- Job: the fixed half of a robot's waist joint. It carries the upper body on a crosswise pitch axis, which is the datum.
- Below: a pedestal, its top face 56 mm under the axis, with a pilot 26 mm across and 2.5 mm high. Four M6 screws on a 40 mm circle pass down through this part and the pedestal.
- Between: a cross block, 56 mm wide over its side faces. Flanged bushes (10 × 12 × 9 mm, flange 1 mm) carry it with 0.1 mm of play a side. The pivot screws' heads bear 39.5 mm from the middle.
- Moving parts sweep down to 42.5 mm under the axis.
- End stop: a 10 × 80 mm pin with a 16 mm sleeve, 12.3 mm behind and 33.8 mm under the axis.
- Loads: 3.5 kN on the axis, and 5.3 kN when the stop is met; 5.3 kN on the stop pin.
- Indoors; 10 a year.

The yoke must hold two bushes in line and take 5.3 kN on a pin, so I mill it in one piece from 7075.

The inner faces stand 58.2 mm apart: 56 for the cross, two 1 mm flanges and the play. The ears are 10 mm thick and end 0.4 mm inside the screw heads, which therefore turn freely. Each bush sits 8 mm deep in its ear.

The flanged bushes go in from between the ears, so the inner edge of each seat has a 1.2 mm chamfer. On a sharp inner edge the bend under the flange can hold it off the ear and use up the 0.1 mm of play. The chamfer leaves 6.8 mm of seat. When the stop is met, the axis pushes back as hard as the pin, so 5.3 kN presses the seats with 2,650 / (12 × 6.8) = 32 N/mm², which is little for 7075.

The floor lies 44 mm under the axis, 1.5 mm clear of the sweep. That leaves a 12 mm base. The M6 heads sink 7 mm into it and bear on 5 mm.

Seen from the side, the ears widen from a 22 mm radius at the axis to 76 mm at the foot, where bending is greatest. The stop pin is held in both ears: 2,650 / (10 × 10) = 27 N/mm² in each hole.

CAD program (CadQuery, mm):

```python
"""Lower yoke."""

import math
import cadquery as cq

WAIST = (0, -10, 273)         # waist pivot from the middle of the hips
WAIST_PITCH = (-5, 45)
M6_CLEAR = 6.6
M6_COUNTERBORE = 11
LEAD = 0.5                    # lead-in chamfer
WAIST_PIN_D = 10
PELVIS_TOP = 171
PEDESTAL_H = 46
PEDESTAL_PCD = 40
PEDESTAL_PILOT = 26
YOKE_BASE = 12
YOKE_HALF = 38
EAR = 10
EAR_R = 19
CROSS_HALF = 28
WAIST_STOP_R = 36
BUSH_D = 12
BUSH_LEAD = 1.2               # chamfer that clears the bend under a bush's flange
THRUST = 1
END_PLAY = 0.1

YOKE_FOOT = PELVIS_TOP + PEDESTAL_H - WAIST[2]
EAR_IN = CROSS_HALF + THRUST + END_PLAY
EAR_OUT = EAR_IN + EAR

stop_turn = math.radians(sum(WAIST_PITCH) / 2 - 90)
WAIST_STOP = (WAIST_STOP_R * math.cos(stop_turn), WAIST_STOP_R * math.sin(stop_turn))

floor = YOKE_FOOT + YOKE_BASE

# where the sloping sides meet the round top of the ears
top_r = EAR_R + 3
tangent = math.atan2(YOKE_FOOT, YOKE_HALF) + math.acos(top_r / math.hypot(YOKE_HALF, YOKE_FOOT))
ty, tz = top_r * math.cos(tangent), top_r * math.sin(tangent)

yoke = (
    cq.Workplane("YZ")
    .moveTo(-YOKE_HALF, YOKE_FOOT)
    .lineTo(YOKE_HALF, YOKE_FOOT)
    .lineTo(ty, tz)
    .threePointArc((0, top_r), (-ty, tz))
    .close()
    .extrude(EAR_OUT, both=True)
)

# gap between the ears
yoke = yoke.cut(
    cq.Workplane("XY", origin=(0, 0, floor)).rect(2 * EAR_IN, 100).extrude(50 - floor)
)

# the bushes go in from between the ears
yoke = (
    yoke.copyWorkplane(cq.Workplane("YZ", origin=(EAR_OUT, 0, 0)))
    .hole(BUSH_D)
    .edges(cq.selectors.BoxSelector(
        (-EAR_IN - 1, -BUSH_D / 2 - 1, -BUSH_D / 2 - 1),
        (EAR_IN + 1, BUSH_D / 2 + 1, BUSH_D / 2 + 1),
        boundingbox=True,
    ))
    .chamfer(BUSH_LEAD)
)

# waist stop pin
yoke = (
    yoke.copyWorkplane(cq.Workplane("YZ", origin=(EAR_OUT, 0, 0)))
    .pushPoints([WAIST_STOP])
    .hole(WAIST_PIN_D)
)

# pedestal pilot
yoke = (
    yoke.copyWorkplane(cq.Workplane("XY", origin=(0, 0, floor)))
    .hole(PEDESTAL_PILOT)
    .edges(cq.selectors.BoxSelector(
        (-PEDESTAL_PILOT / 2 - 1, -PEDESTAL_PILOT / 2 - 1, YOKE_FOOT - 1),
        (PEDESTAL_PILOT / 2 + 1, PEDESTAL_PILOT / 2 + 1, YOKE_FOOT + 1),
        boundingbox=True,
    ))
    .chamfer(LEAD)
)

# pedestal screws
yoke = (
    yoke.copyWorkplane(cq.Workplane("XY", origin=(0, 0, floor)))
    .polarArray(PEDESTAL_PCD / 2, 45, 360, 4)
    .cboreHole(M6_CLEAR, M6_COUNTERBORE, 7)
)

result = yoke
```
